This fitting joins a drone's landing strut to its frame. Take as datum the point where the strut's axis meets the frame's underside, with x outboard: the frame has M4 threads at (-11.2, 0) and (4.3, 15.5) and an M3 thread at (21.8, 0) mm, with solid metal above each, and the strut is an 18 by 15 mm carbon tube that leans outboard by 16 degrees and is held by M3 screws from both sides. The ground is 219 mm below the datum and the skid 59 mm outboard of it, where a hard landing brings 750 N upward and 225 N of drag in any direction; a charging lead with a bullet connector, 4.9 mm across and 14 long, must pass down into the strut and unplug at its top, and 400 are needed a year.

Drag outward and the strut's lean bend the fitting the same way: 46.7 + 41.6 = 88 N m where the strut's plug begins. The plug is 14.9 mm across to fit the tube, hollowed to 9 mm, so its section modulus is 281 mm³ and the stress 314 MPa. 6061 would yield; 7075-T6 holds about 480. It is milled in one piece.

The 6 mm flange reaches all three threads with narrow ears. The ear at y 15.5 takes drag along the skid: 49 N m / 15.5 mm is 3.2 kN, within the 5.3 kN proof load of an M4 in A4-80. A web ties this ear to the outer one.

The strut seats on a shoulder 12 mm down its axis, and the plug goes 25 mm into it, with a cross hole tapped M3. The 9 mm hollow gives the lead room and saves weight, and stops where a 5 mm bore takes the connector, which is bonded in.

The part in build123d (millimetres):

```python
"""Leg spigot. Shares three screws, set in a triangle, with an arm root; its plug leans out and carries a strut. Rear left and front right"""

from math import atan2, cos, degrees, hypot, radians, sin, sqrt, tan
from build123d import *

ARM_Z = 245
ARM_ANGLES = (-45, 45, 135, 225)                # front left, rear left, rear right, front right
CLEAR = {2: 2.4, 2.5: 2.9, 3: 3.4, 3.9: 4.3, 4: 4.5}    # clearance holes
FACET_R = 143.5
PLATE_T = 1.5
FRAME_GAP = 49
FLOOR_Z = ARM_Z - FRAME_GAP / 2
UNDER_Z = FLOOR_Z - PLATE_T
ROOT_IN, ROOT_OUT = 81, 114                     # x and y of the arm roots' screws
KEEL_W = 8
POST_W = 7
HEEL_X = -7
SKID_X = 151
STRUT_Y = ROOT_IN
SPLAY = 16
LEG_D = 18
LEG_WALL = 1.5
CAP_D = 28
SKID_Z = CAP_D / 2
SPIGOT_SHOULDER, SPIGOT_L, SPIGOT_SCREW, SPIGOT_FLANGE, SPIGOT_STEPS, SPIGOT_BORE, SPIGOT_HOLLOW = 12, 25, 17, 6, (-5.8, 18), 5, (9, 25)
SPIGOT_BOSS, KEEL_EAR, POST_EAR, EAR_BLEND = (4.5, LEG_D / 2 + 0.5), KEEL_W / 2, POST_W / 2, 7   # x and radius of a spigot's boss; the radii of its flange
KEEL_SCREW = (4, 14)                            # two hold each spigot to its arm root's lower keel: thread and length
HIP_X = SKID_X - (UNDER_Z - SKID_Z) * tan(radians(SPLAY))
CENTRE = [(0, 0)]


def polar(r, count, start=0):
    return [(r * cos(radians(start + 360 * k / count)), r * sin(radians(start + 360 * k / count))) for k in range(count)]


def station(axis, a0, a1):
    """The sketch plane of a feature that runs from a0 to a1 along x (drawn in y, z), y (x, z), z (x, y) or a plane's normal."""
    if isinstance(axis, Plane):
        return axis.offset(a0)
    return {"x": Plane.YZ.offset(a0), "y": Plane.XZ.offset(-a1), "z": Plane.XY.offset(a0)}[axis]


def rounds(d, a0, a1, at=CENTRE, axis="z", mode=Mode.ADD):
    with BuildSketch(station(axis, a0, a1)) as outline:
        with Locations(*at):
            Circle(d / 2)
    extrude(outline.sketch, a1 - a0, mode=mode)


def holes(d, a0, a1, at=CENTRE, axis="z"):
    rounds(d, a0, a1, at, axis, Mode.SUBTRACT)


def blocks(w, h, a0, a1, at=CENTRE, r=0, axis="z", mode=Mode.ADD):
    with BuildSketch(station(axis, a0, a1)) as outline:
        with Locations(*at):
            RectangleRounded(w, h, r) if r else Rectangle(w, h)
    extrude(outline.sketch, a1 - a0, mode=mode)


def pockets(w, h, a0, a1, at=CENTRE, r=0, axis="z"):
    blocks(w, h, a0, a1, at, r, axis, Mode.SUBTRACT)


def anticlockwise(points):
    area = sum(a[0] * b[1] - b[0] * a[1] for a, b in zip(points, [*points[1:], points[0]]))
    return points if area > 0 else points[::-1]


def figure(points, plane=Plane.XY):
    """A closed outline through points; a third number rounds that corner."""
    with BuildSketch(plane) as outline:
        Polygon(*[p[:2] for p in anticlockwise(points)], align=None)
        for x, y, r in (p for p in points if len(p) == 3):
            fillet(outline.vertices().sort_by_distance((x, y, 0))[0], r)
    return outline.sketch


def turned(profile, on=Plane.XY, mode=Mode.ADD):
    """Revolves (radius, height) about the plane's normal."""
    revolve(figure(profile, Plane(on.origin, on.x_dir, -on.y_dir)), Axis(on.origin, on.z_dir), mode=mode)


def lobes(row):
    """The outline round circles (x, radius) that lie in a row, joined by tangents."""
    with BuildSketch() as outline:
        for x, r in row:
            with Locations((x, 0)):
                Circle(r)
        for (x0, r0), (x1, r1) in zip(row, row[1:]):
            s = (r0 - r1) / (x1 - x0)
            c = sqrt(1 - s * s)
            Polygon((x0 + r0 * s, -r0 * c), (x1 + r1 * s, -r1 * c), (x1 + r1 * s, r1 * c), (x0 + r0 * s, r0 * c), align=None)
    return outline.sketch


HEELS = polar(FACET_R + HEEL_X, 4, ARM_ANGLES[0])
SPIGOT_KEEL, SPIGOT_POST = (ROOT_IN - HIP_X, 0), (ROOT_OUT - HIP_X, 0)
SPIGOT_HEEL = (HEELS[1][0] - HIP_X, HEELS[1][1] - STRUT_Y)
STRUT_PLANE = Plane(Rot(0, -SPLAY, 0))


def keel_screws(hand=1):
    return [SPIGOT_KEEL, (SPIGOT_HEEL[0], hand * SPIGOT_HEEL[1])]


def spigot_body(play=0):
    return lobes([(x, r + play) for x, r in ((SPIGOT_KEEL[0], KEEL_EAR), SPIGOT_BOSS, (SPIGOT_POST[0], POST_EAR))])


def spigot_outline(hand=1, play=0):
    """The flange: two ears lie across the skid; a third, under the keel's heel, takes the moment along it, and a web joins that one to the post's."""
    (u, v), (middle, boss), body = keel_screws(hand)[1], SPIGOT_BOSS, spigot_body(play)
    webs = [Pos(x, 0) * Rot(0, 0, degrees(atan2(v, u - x))) * lobes([(0, r + play), (hypot(u - x, v), KEEL_EAR + play)]) for x, r in (SPIGOT_BOSS, (SPIGOT_POST[0], POST_EAR))]
    with BuildSketch() as outline:
        add([body, *webs])
        fillet(outline.vertices().sort_by_distance((middle - boss, hand * boss, 0))[0], EAR_BLEND - play)
    return outline.sketch


r, end, hollow, deep = LEG_D / 2 - LEG_WALL - 0.05, -SPIGOT_SHOULDER - SPIGOT_L, SPIGOT_HOLLOW[0] / 2, SPIGOT_HOLLOW[1]
with BuildPart() as spigot:
    extrude(spigot_body(), -20)
    pockets(60, 60, -40, -SPIGOT_SHOULDER, axis=STRUT_PLANE)
    pockets(40, 40, -30, -SPIGOT_FLANGE, [(SPIGOT_STEPS[0] - 20, 0), (SPIGOT_STEPS[1] + 20, 0)])
    extrude(spigot_outline(), -SPIGOT_FLANGE)
    turned([(0, -SPIGOT_SHOULDER), (r, -SPIGOT_SHOULDER), (r, end + 0.4), (r - 0.4, end), (0, end)], STRUT_PLANE)
    holes(SPIGOT_BORE, end, 5, axis=STRUT_PLANE)
    turned([(0, 5), (hollow, 5), (hollow, -deep), (0, -deep - 0.6 * hollow)], STRUT_PLANE, Mode.SUBTRACT)
    holes(CLEAR[KEEL_SCREW[0]], -SPIGOT_FLANGE, 0, keel_screws())
    holes(CLEAR[3], -SPIGOT_FLANGE, 0, [SPIGOT_POST])
    cross = STRUT_PLANE.offset(-SPIGOT_SHOULDER - SPIGOT_SCREW).origin
    holes(3, -LEG_D, LEG_D, [(cross.X, cross.Z)], "y")

result = spigot.part
```
